A benchtop microcentrifuge has an upright motor that stands on a plate, which in turn stands on rubber mounts. Design the plate. Positions are from the motor's axis.

- Motor: 76 mm across, 1.25 kg, with 0.2 kg of loaded rotor on its shaft. Its foot has four M4 threads, 8 mm deep, on a 58 mm circle at 0, 90, 180 and 270 degrees.
- Mounts: four rubber bobbins, 15 mm in diameter, at x = ±40 and y = ±40 mm. Each has an M4 stud standing up 10 mm.
- Air: the motor's fan blows down through the middle of the foot. The grille below has 1,130 mm² open, and the plate may not be tighter.
- A foam ring, 70 mm inside and 86 mm outside, presses against the underside and must seal there.
- Transport: 5 g, any way up. Motor and rotor have their joint centre of mass about 70 mm above the plate.
- Room: 110 mm square.
- Indoors at 4 to 40 °C; 1,500 a year.

The plate carries 1.45 kg, 71 N at 5 g. With the machine lying on one upright edge, 71 × 70 / 113 = 44 N pulls at one corner mount, 36 mm from the line of two motor screws. At 2 mm thick and 91 mm wide there, that bends to about 26 MPa, so flat DC01 sheet needs no ribs or flanges. It is laser-cut, tumbled and zinc-plated.

The 40 mm centre hole opens 1,257 mm², more than the grille. It ends 5 mm inside the heads of the motor screws. The foam ring lands between the two sets of holes, on unbroken sheet.

All eight screw holes are 4.5 mm, which gives M4 a quarter millimetre of play all round. An M4 x 8 screw still has 6 mm left for the motor's thread.

The outline is 100 mm square. Its corners are rounded at 10 mm about the mounting holes, so each 15 mm mount has its whole face covered.

The model, in CadQuery:

```python
"""Motor plate."""

import cadquery as cq

M4_CLEAR = 4.5
MOUNT_PITCH = 80
PLATE_W, PLATE_T, PLATE_HOLE = 100, 2, 40
MOTOR_PCD = 58


plate = (
    cq.Workplane("XY")
    .rect(PLATE_W, PLATE_W)
    .extrude(PLATE_T)
    .edges("|Z")
    .fillet((PLATE_W - MOUNT_PITCH) / 2)
)
plate = plate.cut(cq.Workplane("XY").circle(PLATE_HOLE / 2).extrude(PLATE_T))
plate = plate.cut(
    cq.Workplane("XY")
    .rarray(MOUNT_PITCH, MOUNT_PITCH, 2, 2)
    .circle(M4_CLEAR / 2)
    .extrude(PLATE_T)
)
plate = plate.cut(
    cq.Workplane("XY")
    .polarArray(MOTOR_PCD / 2, 0, 360, 4)
    .circle(M4_CLEAR / 2)
    .extrude(PLATE_T)
)

result = plate
```
